A floor stand carries a robot on a rectangular frame, and this is the frame's side member. From the member's middle, two upright legs of 150 mm square section stand under it, centred 315 mm to each side. At both ends it meets a front or rear member of 150 × 150 mm section at a right angle, with tops level, and the frame's outer corners lie 390 mm from the middle. A 15 mm steel deck lies on top, set in 30 mm from the outside. In an emergency stop the robot can press 28 kN onto the middle. The stand works in coolant mist. We need 2,000 a year.

The neighbours are 150 mm square, so the same section lets all faces run flush and gives the deck a flat wall to weld to. Each leg meets flat walls on its two inner sides only; on the two outer ones it ends under edges rounded to 12 mm, and the weld must fill the groove there. I take S235 square tube with a 6 mm wall, sawn to length. On 630 mm between leg centres, 28 kN gives 28 × 0.63 / 4 = 4.4 kN m. The section's modulus is about 153 cm³, so the stress is 29 MPa.

Both ends are cut at 45°. The long side measures 780 mm and the short one 480 mm, and the corner closes with no open tube end to cap against mist. An 8 mm hole in the middle of the underside lets hot air out during welding. It lies where the tension is highest, but even three times 29 MPa stays far below the steel's 235 MPa. Paint follows after welding. Left open, the hole lets mist into the bare inside of the tube, so a ribbed plastic plug for an 8 mm hole is pushed in after painting. Its ribs grip in the 6 mm wall, for which most snap-in plugs are too short. The opposite side member is this same part and gets the same plug. The front and rear members have such a hole too, and the insides of all four join at the mitres, so I ask their designers for the same plug in each.

The model, in build123d:

```python
"""Side beam."""

import math
from typing import NamedTuple
from build123d import *

LEAD_IN = 0.5
PITCH = {3: 0.5, 4: 0.7, 5: 0.8, 6: 1, 8: 1.25, 10: 1.5, 12: 1.75, 16: 2}
PEDESTAL_FRONT = 420
PEDESTAL_REAR = 360
BEAM, BEAM_WALL, BEAM_R = 150, 6, 12
VENT_D = 8
X, Y, Z = Vector(1, 0, 0), Vector(0, 1, 0), Vector(0, 0, 1)


def spot(axis, level, u=0, v=0):
    """The point at a level along an axis; u and v are the other two coordinates, in the order x, y, z."""
    return Vector(level, u, v) if axis.X else Vector(u, level, v) if axis.Y else Vector(u, v, level)


def polar(r, angle, centre=(0, 0)):
    return centre[0] + r * math.cos(math.radians(angle)), centre[1] + r * math.sin(math.radians(angle))


def oblong(u0, u1, v0, v1, r=0):
    return [(u0, v0, r), (u1, v0, r), (u1, v1, r), (u0, v1, r)]


def outline(axis, level, corners):
    """A face across an axis, from corners (u, v) or (u, v, radius)."""
    points = [spot(axis, level, *c[:2]) for c in corners]
    ends, edges = [], []
    for k, (p, c) in enumerate(zip(points, corners)):
        r = c[2] if len(c) > 2 else 0
        a, b = (points[k - 1] - p).normalized(), (points[(k + 1) % len(points)] - p).normalized()
        half = math.radians(a.get_angle(b)) / 2
        ends.append((p + a * (r / math.tan(half)), p + b * (r / math.tan(half)), r and p + (a + b).normalized() * (r / math.sin(half) - r)))
    for k, (start, end, middle) in enumerate(ends):
        if (start - end).length > 1e-6:
            edges.append(Edge.make_three_point_arc(start, middle, end))
        if (end - ends[(k + 1) % len(ends)][0]).length > 1e-6:
            edges.append(Edge.make_line(end, ends[(k + 1) % len(ends)][0]))
    return Face(Wire(edges))


def inset(corners, by):
    """The same corners with every side moved inward."""
    points = [Vector(*c[:2]) for c in corners]
    hand = math.copysign(1, sum(points[k - 1].cross(p).Z for k, p in enumerate(points)))
    moved = []
    for k, (p, c) in enumerate(zip(points, corners)):
        a, b = (p - points[k - 1]).normalized(), (points[(k + 1) % len(points)] - p).normalized()
        q = p + Z.cross(a + b) * (hand * by / (1 + a.dot(b)))
        r = c[2] if len(c) > 2 else 0
        moved.append((q.X, q.Y, r and max(r - by * math.copysign(1, hand * a.cross(b).Z), 2)))
    return moved


def lofted(axis, sections, ruled=True):
    """A solid through sections (level, corners)."""
    return Solid.make_loft([outline(axis, level, corners).outer_wire() for level, corners in sections], ruled)


def prism(axis, start, end, corners, draft=0):
    if draft:
        return lofted(axis, [(start, corners), (end, inset(corners, abs(end - start) * math.tan(math.radians(draft))))])
    return Solid.extrude(outline(axis, start, corners), spot(axis, end - start))


class Holes(NamedTuple):
    """Holes whose mouths lie at a level and look toward out.
    kind: drill, through, flat (flat floor), seat (finished to size, with a lead-in), plain seat, ream, ream through, tap, tap through, sink, groove."""
    out: Vector
    level: float
    at: list
    d: float
    depth: float
    kind: str = "through"
    above: float = 0  # metal that is cleared over the mouth
    rough: float = 0  # the hole that is there before
    pitch: float = 0

    def lead(self):
        return self.pitch or PITCH[self.d]

    def profile(self):
        r, top = self.d / 2, [(0, self.above), (self.d / 2, self.above)]
        if self.kind == "seat":
            top = [(0, self.above + 0.1), (r + LEAD_IN, self.above + 0.1), (r + LEAD_IN, 0), (r, -LEAD_IN)]
        if self.kind == "sink":
            return top + [(0, -r)]
        if self.kind == "drill":
            return top + [(r, -self.depth), (0, -self.depth - 0.364 * r)]
        if self.kind == "ream" and self.rough:  # reamed as deep as it is drilled
            return top + [(r, -self.depth - 1), (0, -self.depth - 1 - 0.364 * r)]
        if self.kind in ("tap", "ream"):
            core, deeper = (r - self.lead() / 2, 3 * self.lead()) if self.kind == "tap" else (r - 0.05, 1)
            return top + [(r, -self.depth), (core, -self.depth), (core, -self.depth - deeper), (0, -self.depth - deeper - 0.364 * core)]
        return top + [(r, -self.depth), (0, -self.depth)]

    def solids(self):
        tool = Solid.revolve(outline(Y, 0, self.profile()), 360, Axis.Z)
        return [facing(self.out, self.level, p) * tool for p in self.at]


def facing(out, level=0, centre=(0, 0), angle=0):
    """The place of a round piece: its z along out, its x at an angle from u toward v."""
    return Plane(spot(out, level, *centre), x_dir=spot(out, 0, *polar(1, angle)), z_dir=out).location


def cut(*solids):
    add(list(solids), mode=Mode.SUBTRACT)


def machine(features):
    for out in dict.fromkeys(tuple(feature.out) for feature in features):
        cut(*[solid for feature in features if tuple(feature.out) == out for solid in feature.solids()])


CENTRE = [(0, 0)]
PEDESTAL_D = PEDESTAL_FRONT + PEDESTAL_REAR
BEAM_VENT = Holes(-Z, -BEAM / 2, CENTRE, VENT_D, BEAM_WALL + 1)  # open for welding; a ribbed plastic plug closes it after painting


def square_tube(axis, start, end):
    section = oblong(-BEAM / 2, BEAM / 2, -BEAM / 2, BEAM / 2, BEAM_R)
    add(prism(axis, start, end, section))
    cut(prism(axis, start, end, inset(section, BEAM_WALL)))


length = PEDESTAL_D

with BuildPart() as part:
    square_tube(X, -length / 2, length / 2)
    for side in (-1, 1):
        cut(prism(Z, -BEAM, BEAM, [(side * (length / 2 + 1), -BEAM / 2 - 1), (side * (length / 2 + 1), BEAM), (side * (length / 2 - 1.5 * BEAM), BEAM)]))
    machine([BEAM_VENT])

result = part.part
```
